- Pivot of a gripper's fingertip, put in from above. The tip must turn freely on it through 47° with little play.
- Depths from the upper lug's top face: counterbore 7.6 wide to 4.5; 3 mm reamed bore to 6; tip carrier from 6 to 17.3; lower lug with a 3 mm bore to 19.3, then an M2.5 thread to 23.3, where the lug ends.
- The carrier runs on two dry polymer bushes, 3.02 bore and 3 long, one at each end; it needs its 0.25 mm of end play.
- Worst load 250 N across the axis, shared by the bushes.
- Up to 2,000 swings a day, indoors, no grease.
- 400 a year.

If this screw pulled the two lugs together, the tip would lose its end play and bind. So it tightens on its own shoulder, which lands 19.3 mm down in the lower lug. The shank is 14.85 mm long, and the head stays 0.05 mm clear of the counterbore's floor.

I turn it from quenched and tempered 42CrMo4, shank and thread in one chucking so that they are concentric. The shank is 2.99 mm across, a close running fit in the bushes. Each bush brings 125 N up to 2.6 mm from the middle of its support, which bends the shank to about 125 MPa, low for this steel.

Below the shoulder a short 1.9 mm relief lets the M2.5 thread run out, so the shoulder seats fully. A small lead-in above the shoulder helps the shank find the lower bore. The head is 6 mm across and 1.4 mm thick, with a 1 mm slot.

The swinging tip could work the screw loose, so its thread is set with thread locker. The drop goes into the lower lug's thread, not onto the screw, which would carry it into the bushes.

The model, in CadQuery:

```python
"""Knuckle screw, head up along z. The upper lug's top face lies at z = -5.7, not at z = 0."""

import cadquery as cq

LINK_TOP = -5.7
LINK_HEIGHT = 23.3
LUG = 6
LINK_BOTTOM = LINK_TOP - LINK_HEIGHT
KNUCKLE_BORE_DEPTH = 4.5
PIN = 3
JOURNAL_PLAY = 0.01


def make_turned(profile):
    return (
        cq.Workplane("XZ")
        .polyline([(0, profile[0][1]), *profile, (0, profile[-1][1])])
        .close()
        .revolve(360, (0, 0), (0, 1))
    )


JOURNAL = (PIN - JOURNAL_PLAY) / 2
KNUCKLE_SHOULDER = LINK_BOTTOM + LUG - 2
KNUCKLE_HEAD, KNUCKLE_TIP = LINK_TOP - KNUCKLE_BORE_DEPTH + 0.05, LINK_BOTTOM + 0.1
KNUCKLE_SLOT = (1, 0.6)
KNUCKLE_PROFILE = [(0.95, KNUCKLE_TIP), (1.25, KNUCKLE_TIP + 0.3), (1.25, KNUCKLE_SHOULDER - 0.8), (0.95, KNUCKLE_SHOULDER - 0.8), (0.95, KNUCKLE_SHOULDER),
                   (JOURNAL - 0.1, KNUCKLE_SHOULDER), (JOURNAL, KNUCKLE_SHOULDER + 0.4), (JOURNAL, KNUCKLE_HEAD), (3, KNUCKLE_HEAD), (3, KNUCKLE_HEAD + 1.4)]

slot = cq.Workplane("XY", origin=(0, 0, KNUCKLE_PROFILE[-1][1])).box(8, KNUCKLE_SLOT[0], 2 * KNUCKLE_SLOT[1])
screw = make_turned(KNUCKLE_PROFILE).cut(slot)

result = screw
```
